- Closes the top of an electrical box on the side of a moving machine slide.
- The box is a folded wrapper of 3 mm sheet, 290 mm wide and 165 mm deep outside, open at the top. Its back is the upright steel wall to which it is screwed.
- The two corners away from that wall are bends of 6 mm outside radius.
- Inside is a 24 V circuit board, so falling dust and chips must stay out.
- The box starts and stops with the slide at up to 60 m/min.
- Cables come in from elsewhere; access is by a door in the front.
- Two boxes per machine, 24 a year.

Since access is by the door, this lid never opens. It can be welded to the wrapper's three walls, which seals better than a gasket and needs no screws.

It is a flat 3 mm sheet of S235, the same as the wrapper, so both take the weld heat alike. At 290 mm wide it covers the walls' edges and ends level with their outer faces. The two outer corners have the bends' 6 mm radius, so no point stands proud.

Toward the mounting wall it is 164.5 mm deep, 0.5 mm less than the box. The box's flanges must pull up flat on that wall, and a lid that touched first would hold them off. Left open, the gap would let dust and chips thinner than 0.5 mm fall in along the whole 290 mm. So once the box is screwed to the wall, a bead of elastic sealant is laid over the gap and pressed into it, from flange to flange. If the box ever comes off the wall, the bead is cut, and a new one is laid when it is back. Laser cutting finishes the part.

CAD program (build123d, mm):

```python
"""Terminal box roof."""

import math
from functools import cache
from build123d import *

TOWER_X = 515
TOWER_T = 10
BOX_Y = (-185, 105)
BOX_X = 690
BOX_T = 3


def size(span):
    return span[1] - span[0]


def contour(points):
    """A closed wire through corners (x, y) or (x, y, radius)."""
    ends = []
    for before, corner, after in zip([points[-1], *points], points, [*points[1:], points[0]]):
        p = Vector(*corner[:2])
        if len(corner) < 3 or not corner[2]:
            ends.append((p, None, p))
            continue
        u, v = (Vector(*before[:2]) - p).normalized(), (Vector(*after[:2]) - p).normalized()
        half = math.acos(u.dot(v)) / 2
        leg = corner[2] / math.tan(half)
        ends.append((p + u * leg, p + (u + v).normalized() * (corner[2] / math.sin(half) - corner[2]), p + v * leg))
    edges = []
    for (a, m, b), (c, _, _) in zip(ends, [*ends[1:], ends[0]]):
        if m is not None:
            edges.append(Edge.make_three_point_arc(a, m, b))
        if (c - b).length > 1e-6:
            edges.append(Edge.make_line(b, c))
    return Wire(edges)


def outline(points, plane=Plane.XY):
    """The sketch inside these corners; it faces along the plane's normal."""
    turn = sum(a[0] * b[1] - a[1] * b[0] for a, b in zip(points, [*points[1:], points[0]]))
    return plane * Face(contour(list(points) if turn > 0 else list(points)[::-1]))


def plate(points, t, mode=Mode.ADD):
    extrude(outline(points), amount=t / 2, both=True, mode=mode)


BOX_DEPTH = BOX_X - TOWER_X - TOWER_T


def box_lid(inset):
    with BuildPart() as lid:        # it ends 0.5 short of the wall; the gap is sealed once the box is screwed on
        half, depth = size(BOX_Y) / 2 - inset, BOX_DEPTH - inset
        plate([(-half, 0.5), (half, 0.5), (half, depth, 6), (-half, depth, 6)], BOX_T)
    return lid.part


@cache
def make_terminal_box_roof():
    return box_lid(0)


result = make_terminal_box_roof()
```
